A quadcopter's battery pack slides in from the tail and must latch, release by a pinch of up to 10 N, and refuse to go in upside down. Design the pack's floor, which does all three. Yearly: 100,000.

Datum: middle of the floor's underside at the front edge; y aft, z up, in mm.

- ABS case above, joined for good: 21.1 × 38.5, corner radius 1.4, walls 1.0, rim at z 1.0. Its pull tab reaches y 48 and is the thumb's side of the pinch.
- Cell: underside at z 2.1. Nothing may press on it.
- Rails below: 1.0 wide at x ±9.7, tops at z −0.05.
- Catch: a cross rib with its front face at y 38.9 and its top at z −1.35.
- Bay roof: 0.15 above the pack, which is 11.1 high, and open in the middle over a width of 16.

In a fall the pack pulls on the latch with 13 N.

The latch has to flex and the floor has to join an ABS case, so I mould both as one ABS piece and weld it to the rim by ultrasound. The floor is 1.0 mm thick, with a 0.6 mm lip that centres it in the case. Flat on flat, floor and rim have nothing to start the melt and can't be welded reliably, so a pointed ridge, 0.3 mm high and 0.6 mm wide at its foot, runs along the middle of the rim's track. It is left out at the corners and where the tongue passes. On the 1.0 mm rim it melts to a film of at most 0.09 mm, which leaves the pack at least 0.11 mm of its 0.2 mm of play in height.

The latch is a tongue, 12 mm wide, rooted at y 27. It slopes to just below the floor, so pressing it brings it against the case's rear wall and never the cell. It thins from 1.8 to 1.25 mm at the barb, which stands at y 38.6: 0.3 mm of play to the catch, and 0.7 mm of overlap.

Raising the barb by 0.7 mm takes about 6 N at the grip ribs, for a mean thickness of 1.5 mm and a modulus of 2,200 MPa. A hook at the tip gives the finger something to pull on.

A rib 0.9 mm deep at x −8.4 clears the rail by 0.3 mm. Upside down, it meets the solid edge of the bay's roof, since the pack has at most 0.2 mm of play in height.

CAD program (CadQuery, mm):

```python
"""Pack base. The tongue lies below the floor, so that it stays out of the cell's room when it is pressed.

The brief's datum is at y -9, z -6.5 here; the axes point the same way.
"""

import cadquery as cq

WALL = 1.0
PACK_W = 21.1
PACK_FROM = -9
PACK_TO = 29.5
PACK_FLOOR = -6.5
TONGUE_W, TONGUE_ROOT, TONGUE_TIP, TONGUE_HOOK = 12, 18, 40, 2
TONGUE_T = (1.8, 1.25)
TONGUE_TOP = -6.55
CATCH_AT = 29.6
CATCH_LEVEL = -7.85
BARB = 0.7
GRIP_RIBS = (34.4, 36.2)
GRIP_RIB_H = 0.5
RIDGE_W, RIDGE_H = 0.6, 0.3  # starts the weld, and melts into the case's rim
KEY_X, KEY_FROM, KEY_H = -8.4, -3, 0.9  # meets the bay's roof if the pack is upside down
PACK_L, PACK_MID, PACK_RIM = PACK_TO - PACK_FROM, (PACK_FROM + PACK_TO) / 2, PACK_FLOOR + WALL


def grip_ribs(level, way):
    """Corners of the cross ribs on a finger's face at this level, from front to rear."""
    return [(y + along, level + way * up) for y in GRIP_RIBS for along, up in ((-0.5, 0), (-0.35, GRIP_RIB_H), (0.35, GRIP_RIB_H), (0.5, 0))]


under, tip = TONGUE_TOP - TONGUE_T[1], CATCH_LEVEL - BARB
base = (
    cq.Workplane("XY", origin=(0, PACK_MID, PACK_FLOOR))
    .box(PACK_W, PACK_L, WALL, centered=(True, True, False))
    .edges("|Z").fillet(1.4)
    .faces("<Z").edges("<Y").chamfer(0.5)
)
rim = (
    cq.Workplane("XY", origin=(0, PACK_MID, PACK_RIM))
    .rect(PACK_W - 2 * WALL - 0.1, PACK_L - 2 * WALL - 0.1)
    .extrude(0.6)
    .edges("|Z").fillet(0.6)
    .cut(
        cq.Workplane("XY", origin=(0, PACK_MID + WALL, PACK_RIM))
        .rect(PACK_W - 4 * WALL - 0.1, PACK_L - 2 * WALL - 0.1)
        .extrude(0.6)
    )
)
base = base.union(rim)

# The weld's ridge, straight along each side between the corners; the tongue's slot then cuts it at the rear
for plane, width, length in (("XZ", PACK_W, PACK_L), ("YZ", PACK_L, PACK_W)):
    for side in (1, -1):
        ridge = (
            cq.Workplane(plane, origin=(0, PACK_MID, PACK_RIM))
            .moveTo(side * (width - WALL) / 2 - RIDGE_W / 2, 0)
            .line(RIDGE_W, 0)
            .line(-RIDGE_W / 2, RIDGE_H)
            .close()
            .extrude(length / 2 - 1.4, both=True)
        )
        base = base.union(ridge)

key = cq.Workplane("XY", origin=(KEY_X, KEY_FROM, PACK_FLOOR - KEY_H)).box(
    WALL, TONGUE_ROOT - KEY_FROM, KEY_H, centered=(True, False, False)
)
slot = cq.Workplane("XY", origin=(0, TONGUE_ROOT, PACK_FLOOR)).box(
    TONGUE_W + 2, PACK_L, 3, centered=(True, False, False)
)
tongue = (
    cq.Workplane("YZ")
    .polyline([
        (TONGUE_ROOT, PACK_RIM), (TONGUE_ROOT - 2.5, PACK_FLOOR), (TONGUE_ROOT, PACK_RIM - TONGUE_T[0]), (CATCH_AT - 2.4, under + 0.03),
        (CATCH_AT - 0.5, tip), (CATCH_AT, tip), (CATCH_AT, under), *grip_ribs(under, -1), (TONGUE_TIP - 1.4, under),
        (TONGUE_TIP - 1.2, under - TONGUE_HOOK), (TONGUE_TIP - 0.1, under - TONGUE_HOOK), (TONGUE_TIP, TONGUE_TOP),
        (PACK_TO - WALL - 0.3, TONGUE_TOP),
    ])
    .close()
    .extrude(TONGUE_W / 2, both=True)
)

result = base.union(key).cut(slot).union(tongue)
```
